When a wheelchair's arm is swung down, a spring bolt on it must catch by itself and hold. Design the fixed catch.

Measure u from the arm's pivot along the lowered arm, and v square to it, upward. The bolt is 10 mm thick and lies on v = 0, its tip at u = 199 when shot. It can retreat 10 mm against 12 N. It comes down from above with the arm.

A switch 8 mm thick lies on the same line from u = 160 to 194, and its plunger touches the bolt's tip. It hangs from a small lug at u = 170, whose upper edge, at v = 11, is fixed to your part.

Your part sits on the face of a steel plate that reaches out to about u = 125. Further out it passes a slot in a cover's rim, open from v = −13 to 37. The bolt's housing starts at u = 210. The bolt's axis lies 4 mm off the plate's face. A tapped M5 hole goes through the plate at u = 104, v = 28; its screw comes from the far side and ends 1 mm short of your part.

Someone hauling the armrest backward lifts the bolt with 870 N. Outdoor use, 1,000 a year.

The bolt only needs a profile in one plane, so the keeper is laser cut from 8 mm S355 and welded to the plate, then powder coated with it against rust. Its upper edge runs across the screw's hole and stays unwelded there; the end at u = 85, the lower edge and the plate's rim take the weld.

**Tooth.** Its underside lies at v = 5.3, which leaves the bolt 0.3 mm of play. It ends at u = 208, so 9 mm of the bolt lies beneath it. Welding could shift the tooth by more than the play, so a jig holds it against a dummy bolt 10.6 mm thick. Paint would use up the play too: the tooth's underside and the arm's stop are masked, and greased instead.

**Ramp.** From the tooth's nose the edge slopes back and up to v = 34, about 30° off the bolt's path. The descending bolt is pushed back 9 mm of its 10, then snaps under.

**Bay.** The switch lies in a bay behind the tooth, with its roof at v = 11 for the lug. Only a bolt under the tooth can reach the plunger.

The neck over the bay is the weakest section, 20 mm deep: 870 × 53.5 / 533 = 87 MPa, about a quarter of the yield point. Toward the plate the keeper deepens to 39 mm.

The part in CadQuery (millimetres):

```python
"""Latch keeper. Along the lowered arm. The latch's bolt slides down its ramp and snaps under its tooth, against the plunger of the switch that lies in its bay."""

import cadquery as cq

STOP_T = 8
BOLT_D = 10
BOLT_TIP = 199
KEEPER_U, KEEPER_V, KEEPER_TOOTH, KEEPER_BAY = (85, BOLT_TIP - 1.5), (-10, 34), 208, (148, 11)


def outline(corners, thickness):
    """A plate through corners (x, y) or (x, y, radius)."""
    plate = cq.Workplane("XY").polyline([c[:2] for c in corners]).close().extrude(thickness)
    for x, y, r in (c for c in corners if len(c) > 2):
        plate = plate.edges(cq.selectors.NearestToPointSelector((x, y, thickness / 2))).fillet(r)
    return plate


(root, floor), (low, high), (bay, roof), flank = KEEPER_U, KEEPER_V, KEEPER_BAY, BOLT_D / 2 + 0.3

result = outline([(root, low, 6), (bay - 16, low, 6), (bay, roof, 8), (floor - 3, roof, 4), (floor, flank), (KEEPER_TOOTH, flank, 0.5), (KEEPER_TOOTH, flank + 5, 4), (floor - 3, high, 3),
                  (root, high - 8, 6)], STOP_T)
```
